On this table saw, a sliding table carries the wood past the blade, 200 mm either way from its middle position. It runs in a trough 13 mm deep and 168 mm wide at the floor, open at both ends, in a table 640 mm long, and its top must lie flush. Take the trough's middle as datum. Two plastic dovetail guides stand on the floor at 60 mm either side, 22 mm wide at their tops, 8.5 mm high, with 76 degree flanks. A mitre gauge's bar runs along the centre line from either end: 6 mm high, 23.2 mm wide below, 76 degree flanks, its top 0.4 mm under the surface. A 13 mm rubber stop hangs from an M4 screw 30 mm right and 25 mm forward of the middle, and a 5 mm parking pin rises 2.5 mm into the underside 305 mm to the rear. Wood and hands press with 150 N, also on the overhanging end. 15,000 a year.

Flush in a 13 mm trough, the slide can be 12 mm thick, which leaves 1 mm over the floor. It is 167 × 640 mm, die-cast in A380 aluminium, with a 4 mm skin and skirt.

Three lands, 31 mm wide, run the full length where the dovetails go, and four cross ribs tie them together. A die can't draw dovetails, so it casts narrower straight grooves and a router opens them. The guide grooves are 22.6 mm wide at the top, 0.6 mm over the guides, and the guides can be set outward to take up that play. The slide rests on the guides' flat tops, with 4.5 mm of metal above them.

The gauge's groove narrows from 23.5 mm to 20 mm at the surface, so the bar can't lift out, and 5 mm of metal stays beneath it. A 10 mm boss takes the stop's thread, and a 6 mm blind hole the parking pin. The casting is powder coated with the running faces masked.

The model, in CadQuery:

```python
"""Sliding table. x = 0, y = 0 is the trough's middle, +y the rear. Heights count from the bench: the trough's floor is z = 322."""

from math import radians, tan
import cadquery as cq

TOP = 335
SKIN = 4
EDGE = 320
SLOT_W = 24
SLOT_Z = 328
SLIDE_W = 167
SLIDE_Z = 323
GUIDE_DX, GUIDE_W, GUIDE_PLAY, GUIDE_TOP, DOVETAIL = 60, 22, 0.6, 330.5, 76
STOP_DX = 30
STOP_Y = -25
PARK_Y = 305
PARK_CATCH = 2.5


def oblong(w, h, r):
    return cq.Sketch().rect(w, h).vertices().fillet(r)


def level(z):
    return cq.Workplane("XY", origin=(0, 0, z))


def dovetail(wide, z_wide, z_narrow):
    """A dovetail groove along the whole table."""
    narrow = wide - 2 * abs(z_wide - z_narrow) / tan(radians(DOVETAIL))
    return (
        cq.Workplane("XZ")
        .polyline([(wide / 2, z_wide), (narrow / 2, z_narrow), (-narrow / 2, z_narrow), (-wide / 2, z_wide)])
        .close()
        .extrude(EDGE, both=True)
    )


GAUGE_SLOT_W = SLOT_W - 0.5

inner = EDGE - 2

# The shell
body = (
    level(SLIDE_Z)
    .placeSketch(oblong(SLIDE_W, 2 * EDGE, 3))
    .extrude(TOP - SLIDE_Z, taper=1)
    .faces(">Z")
    .edges()
    .fillet(1)
)
body = body.cut(
    level(SLIDE_Z)
    .placeSketch(oblong(SLIDE_W - 2 * SKIN, 2 * (EDGE - SKIN), 2))
    .extrude(TOP - SKIN - SLIDE_Z, taper=3)
)

# Ribs and the boss for the stop
guide_ribs = (
    level(TOP - 3)
    .pushPoints([(k * GUIDE_DX, 0) for k in (-1, 0, 1)])
    .rect(31, 2 * inner)
    .extrude(SLIDE_Z - (TOP - 3), taper=3)
)
cross_ribs = (
    level(TOP - 3)
    .pushPoints([(0, y) for y in (-200, -70, 70, 200)])
    .rect(SLIDE_W - 4, 3.5)
    .extrude(SLIDE_Z + 1.5 - (TOP - 3), taper=3)
)
boss = level(TOP - 3).center(STOP_DX, STOP_Y).circle(10 / 2).extrude(SLIDE_Z - (TOP - 3), taper=3)
body = body.union(guide_ribs).union(cross_ribs).union(boss)

# Cast grooves
body = body.cut(
    level(SLIDE_Z)
    .pushPoints([(k * GUIDE_DX, 0) for k in (-1, 1)])
    .rect(17.5, 2 * EDGE + 9)
    .extrude(GUIDE_TOP - 0.5 - SLIDE_Z, taper=3)
)
body = body.cut(level(TOP).rect(19, 2 * EDGE + 9).extrude(SLOT_Z + 0.5 - TOP, taper=3))
body = body.cut(
    level(SLIDE_Z).center(0, PARK_Y).circle(6 / 2).extrude(PARK_CATCH + 0.7, taper=3)
)  # for the parking pin

# Machined dovetails
guide = dovetail(GUIDE_W + GUIDE_PLAY, GUIDE_TOP, SLIDE_Z)
for k in (-1, 1):
    body = body.cut(guide.translate((k * GUIDE_DX, 0, 0)))
body = body.cut(dovetail(GAUGE_SLOT_W, SLOT_Z, TOP))

# Tapped hole for the stop, with its drill point
d, depth, tap, tap_depth = 3.3, 8.5, 4, 7.2
stop_hole = (
    cq.Workplane("XZ", origin=(STOP_DX, STOP_Y, SLIDE_Z))
    .polyline([
        (0, 0),
        (tap / 2, 0),
        (tap / 2, tap_depth),
        (d / 2, tap_depth),
        (d / 2, depth),
        (0, depth + 0.6 * d / 2),
    ])
    .close()
    .revolve(360, (0, 0, 0), (0, 1, 0))
)

result = body.cut(stop_hole)
```
